This is the load-bearing body of a linear module, clamped flat on a machine bed. Heights are from its base, widths from its middle plane.

- 80 mm wide and 654 mm long, between two end housings.
- Rail 20 mm wide on a seat at 33 mm, located from one side; M5 nuts for slot 8 below it, every 60 mm.
- Carriage inside: 61 mm wide from 36 to 62 mm, narrowing to 53 mm at 66 mm and so wide up to 75.6 mm, then narrowing until 77.2 mm to a 39 mm neck, which leaves through the top.
- Above the top the carriage is 78 mm wide and runs on over both housings: the middle 58 mm of its underside lies at 81.6 mm, its edges hang to 78.6 mm.
- A 46 mm wide belt returns between 7.5 and 10.2 mm.
- A 45 mm cover strip lies at 81 mm on two magnet strips, 2.5 x 2 mm.
- Side grooves: 5.2 mm wide at 18 and 62.5 mm, 4.8 mm wide at 42 mm.
- Each end: four M5 screws at ±33 mm, heights 8.5 and 70.5 mm; two 4 mm dowels at ±33 mm, height 28 mm.
- 8,500 N down on the rail, over 101 mm of its length.
- Chips and splashes. 3,000 a year.

Nearly everything here runs the full length, so I extrude it in 6063-T6. The side grooves, the nut slot, a closed 52 x 9.5 mm belt tunnel and four 4.2 mm screw channels all come from the die. The channels need only tapping, 13 mm deep.

Two hollows beside the nut slot save mass. Half of 84 N/mm bends their 5.5 mm roof to 77 MPa and the 7.3 mm floor of the nut slot to at most 123 MPa, against about 170 MPa.

A die can't hold the rail straight enough, so the seat is milled 2 mm deep and 20.5 mm wide. The rail lies against one ledge, and the 0.5 mm of play is all on the other side.

The top opening is 40 mm, which leaves the neck 0.5 mm a side. Its lips are 1.3 mm thick at the edge, under the magnets' rebates, and thicken outward.

CAD program (CadQuery, mm):

```python
"""Frame."""

import math
import cadquery as cq

CORE = {3: 2.5, 4: 3.3, 5: 4.2, 6: 5, 8: 6.8}
DRILL_POINT = 118
LEAD_IN = 0.4
FRAME_L, FRAME_W = 654, 80
SHOULDER_Z, SHOULDER_R, CROWN_Z, CROWN_W = 78, 2, 81, 57
CLAMP_SLOT_Z, DUCT_SLOT_Z, SWITCH_SLOT_Z = 18, 42, 62.5
T_SLOT = (5.2, 1.8, 8.2, 4.8)  # mouth, lip, room, depth
DUCT_SLOT = (4.8, 1.3, 6.4, 2.8)
OPENING_W, LIP_Z = 40, 77.7
CHAMBER = [(27.5, 76.5, 2), (27.5, 66, 3), (31.5, 62, 3), (31.5, 57, 3), (33.5, 54, 3), (33.5, 35, 3)]
LEDGE_Z = CHAMBER[-1][1]
TUNNEL_W, TUNNEL_Z = 52, (4, 13.5)  # way of the returning belt
VOID_Y, VOID_Z = (11, 29.5), (17.5, 29.5)
NUT_SLOT = (8.2, 4.5, 14.2, 12.2)  # profile slot 8 under the rail
MAGNET_W, MAGNET_H = 2.5, 2
TIE_Y = 33
TIE_Z = (8.5, 70.5)
TIE_THREAD = 13
DOWEL_D = 4
DOWEL_L = 16
DOWEL_Z = 28
DOWEL_PRESS_D = 3.98
RAIL_W = 20
RAIL_Z = 33
SEAT_PLAY = 0.5  # on the side away from the ledge
HALF_L, HALF_W = FRAME_L / 2, FRAME_W / 2
SIDES = (-1, 1)
TIES = [(s * TIE_Y, z) for z in TIE_Z for s in SIDES]
DOWELS = [(s * TIE_Y, DOWEL_Z) for s in SIDES]


def tan(degrees):
    return math.tan(math.radians(degrees))


def outline(plane, corners):
    """A closed wire through corners (u, v) or (u, v, radius)."""
    points = [cq.Vector(c[0], c[1]) for c in corners]
    path, last = plane, None
    for i, corner in enumerate(corners):
        point = points[i]
        radius = corner[2] if len(corner) > 2 else 0
        back = (points[i - 1] - point).normalized()
        ahead = (points[(i + 1) % len(points)] - point).normalized()
        half = back.getAngle(ahead) / 2
        start = point + back * (radius / math.tan(half))
        end = point + ahead * (radius / math.tan(half))
        if last is None:
            path = path.moveTo(start.x, start.y)
        elif (start - last).Length > 1e-6:  # neighbouring roundings may meet
            path = path.lineTo(start.x, start.y)
        if radius:
            middle = point + (back + ahead).normalized() * (radius / math.sin(half) - radius)
            path = path.threePointArc((middle.x, middle.y), (end.x, end.y))
        last = end
    return path.close()


def both_sides(half):
    return half + [(-c[0], *c[1:]) for c in reversed(half)]


def side_slot(z, mouth, lip, room, depth):
    lower = [(HALF_W, -mouth / 2), (HALF_W - lip, -mouth / 2), (HALF_W - lip, -room / 2), (HALF_W - depth, -room / 2)]
    return [(y, z + h, 0.4) for y, h in lower] + [(y, z - h, 0.4) for y, h in reversed(lower)]


def crown(edge):
    """Shoulder and crown, alike on frame and housings, so that the carriage's hanging edges run over all three."""
    return [(HALF_W, SHOULDER_Z, edge), (CROWN_W / 2, SHOULDER_Z, 1), (CROWN_W / 2, CROWN_Z, 0.5)]


def frame_section():
    """Outline of the extrusion."""
    lip, neck, nut = OPENING_W / 2, NUT_SLOT[0] / 2, NUT_SLOT[2] / 2
    roof, floor = RAIL_Z - NUT_SLOT[1], RAIL_Z - NUT_SLOT[3]
    wall = [(HALF_W, 0, 1), *side_slot(CLAMP_SLOT_Z, *T_SLOT), *side_slot(DUCT_SLOT_Z, *DUCT_SLOT), *side_slot(SWITCH_SLOT_Z, *T_SLOT), *crown(SHOULDER_R),
            (lip + MAGNET_W, CROWN_Z), (lip + MAGNET_W, CROWN_Z - MAGNET_H), (lip, CROWN_Z - MAGNET_H), (lip, LIP_Z), *CHAMBER]
    seat = [(RAIL_W / 2, LEDGE_Z), (RAIL_W / 2, RAIL_Z), (neck, RAIL_Z), (neck, roof), (nut, roof, 0.3), (nut, floor, 2)]
    return both_sides(wall + seat)


def end_plane(e):
    return cq.Workplane("YZ", origin=(e * HALF_L, 0, 0))


def window(centres, width, height, radius):
    """Rounded voids along the whole frame."""
    return end_plane(-1).pushPoints(centres).rect(width, height).extrude(FRAME_L).edges("|X").fillet(radius)


def dowel_hole(e, y, z):
    """The room of a blind hole with its drill point and lead-in."""
    r, depth = DOWEL_PRESS_D / 2, DOWEL_L / 2
    profile = [(0, 0), (0, DOWEL_D / 2 + LEAD_IN), (LEAD_IN, DOWEL_D / 2), (LEAD_IN, r), (depth, r), (depth + r / tan(DRILL_POINT / 2), 0)]
    return (
        cq.Workplane("XY", origin=(e * HALF_L, y, z))
        .polyline([(-e * x, h) for x, h in profile])
        .close()
        .revolve(360, (0, 0), (1, 0))
    )


frame = (
    outline(end_plane(-1), frame_section())
    .pushPoints(TIES)  # screw channels
    .circle(CORE[5] / 2)
    .extrude(FRAME_L)
)
frame = frame.cut(window([(0, sum(TUNNEL_Z) / 2)], TUNNEL_W, TUNNEL_Z[1] - TUNNEL_Z[0], 2))
frame = frame.cut(window([(s * sum(VOID_Y) / 2, sum(VOID_Z) / 2) for s in SIDES], VOID_Y[1] - VOID_Y[0], VOID_Z[1] - VOID_Z[0], 3))

# milled seat; the rail lies against its near ledge
frame = frame.cut(
    cq.Workplane("XY", origin=(0, SEAT_PLAY / 2, RAIL_Z))
    .box(FRAME_L, RAIL_W + SEAT_PLAY, LEDGE_Z - RAIL_Z, centered=(True, True, False))
)

for e in SIDES:
    frame = frame.cut(end_plane(e).pushPoints(TIES).circle(5 / 2).extrude(-e * TIE_THREAD))
    for y, z in DOWELS:
        frame = frame.cut(dowel_hole(e, y, z))

result = frame
```
